- Job: adds weight low in the round foot of a pedestal table, so that it does not tip when someone leans on a corner. At least 8.5 kg is needed.
- Datum: the table's axis and the floor.
- Seat: six milled rib faces, 10 mm above the floor, with M6 threads on a 220 mm radius at 30°, 90° and every further 60°.
- The pocket is open from a 148 mm to a 297 mm radius; further in, the ribs reach lower.
- Levelling can lower the foot by 2 mm. Nothing may then touch the floor.
- The column's screws lie within 100 mm of the axis. They are driven from below after this part is fitted.
- Dry indoor use, out of sight.
- 300 a year.

The room is wide but only 10 mm high, so the weight has to be a flat, dense plate. I use mild steel, laser cut from 6 mm stock and powder coated.

A ring of 590 mm outside and 300 mm bore weighs π/4 x (590² - 300²) x 6 x 7.85e-6 = 9.5 kg. In 5 mm plate the same ring would weigh 8.0 kg, too little. The ring leaves 2 mm to the pocket's edges, inside and outside. The bore leaves the column's screws open to a key.

Six 6.6 mm holes on the 220 mm radius are countersunk from below, so the screw heads do not stand proud. The underside is 4 mm above the floor, and still 2 mm when the foot is at its lowest.

The model, in CadQuery:

```python
"""Ballast. z = 0 is its underside, 4 mm above the floor."""

import cadquery as cq

CLEAR = {4: 4.5, 5: 5.5, 6: 6.6, 8: 9}  # clearance holes for M4 to M8
SINK = {5: 11.2, 6: 13.44}  # countersinks for ISO 10642
RIBS = 6
RIB_ANGLE = 30
BALLAST_D = 590
BALLAST_BORE = 300
BALLAST_T = 6
BALLAST_R = 220

ballast = (
    cq.Workplane("XY")
    .circle(BALLAST_D / 2)
    .circle(BALLAST_BORE / 2)
    .extrude(BALLAST_T)
    .faces("<Z")
    .workplane(origin=(0, 0, 0))
    .polarArray(BALLAST_R, RIB_ANGLE, 360, RIBS)
    .cskHole(CLEAR[6], SINK[6], 90)
)

result = ballast
```
